Small flaps keep a towed vehicle level in roll. Each turns with a 12 mm ground stainless shaft, which needs a plain bearing at both ends; the same bearing should serve for both.

Each seat is a reamed 16 mm hole in aluminium. At one end the wall is only 5.5 mm thick, with free space behind it. The flap's end face, or the shim on it, stands 8.7 mm off the seat's face, and the bearing should also stop the flap from wandering endways, with 0.2 mm of play at each end. The shaft swings ±25° at up to 60°/s, and loads the busier seat with 500 N across. Everything is under sea water, with no grease. We need 80 a year.

Without grease, the sea has to lubricate it. Acetal runs on ground stainless in water, swells little and can't corrode the aluminium. At 80 a year I turn it from rod.

A flange 8.5 mm thick fills the space to the flap less 0.2 mm, and serves as the thrust face. It is 21 mm across, so it can't be pushed through its seat.

The body is 9 mm long, and stands 3.5 mm out behind the thin wall. The press narrows the bore only where the wall grips the body, so in the thin wall a new bush carries the shaft on about 5.5 mm. At 500 N that is 500 / (12 x 5.5) = 7.6 MPa, which acetal still bears at this slow swing. As the bore wears in, body and flange come to share the load over 17.5 mm, and it falls toward 500 / (12 x 17.5) = 2.4 MPa.

The body is 16.08 mm across, for a light press. The bore is 12.25 mm. Press and swelling close it by about 0.1 mm within the seat, and the rest is left for the film of water.

CAD program (CadQuery, mm):

```python
"""Roll bush."""

import cadquery as cq

LEAD_IN = 0.5  # largest chamfer on turned edges; those at the piece's ends get 0.33
END_LEAD_IN = 0.33
BUSH_PLAY, BUSH_PRESS = 0.25, 0.08  # water-lubricated acetal; the press and swelling take 0.1 of the play
ROLL_SHAFT_D = 12
ROLL_BUSH_D = 16
ROLL_BUSH_LENGTH = 9
ROLL_FLANGE_D = 21
ROLL_FLANGE_T = 8.5

bore_r = (ROLL_SHAFT_D + BUSH_PLAY) / 2
bush_r = (ROLL_BUSH_D + BUSH_PRESS) / 2
flange_r = ROLL_FLANGE_D / 2

bush = (
    cq.Workplane("XZ")
    .polyline([
        (bore_r + END_LEAD_IN, -ROLL_FLANGE_T),
        (flange_r - END_LEAD_IN, -ROLL_FLANGE_T),
        (flange_r, -ROLL_FLANGE_T + END_LEAD_IN),
        (flange_r, -LEAD_IN),
        (flange_r - LEAD_IN, 0),
        (bush_r, 0),
        (bush_r, ROLL_BUSH_LENGTH - END_LEAD_IN),
        (bush_r - END_LEAD_IN, ROLL_BUSH_LENGTH),
        (bore_r + END_LEAD_IN, ROLL_BUSH_LENGTH),
        (bore_r, ROLL_BUSH_LENGTH - END_LEAD_IN),
        (bore_r, -ROLL_FLANGE_T + END_LEAD_IN),
    ])
    .close()
    .revolve(360, (0, 0, 0), (0, 1, 0))
)

result = bush
```
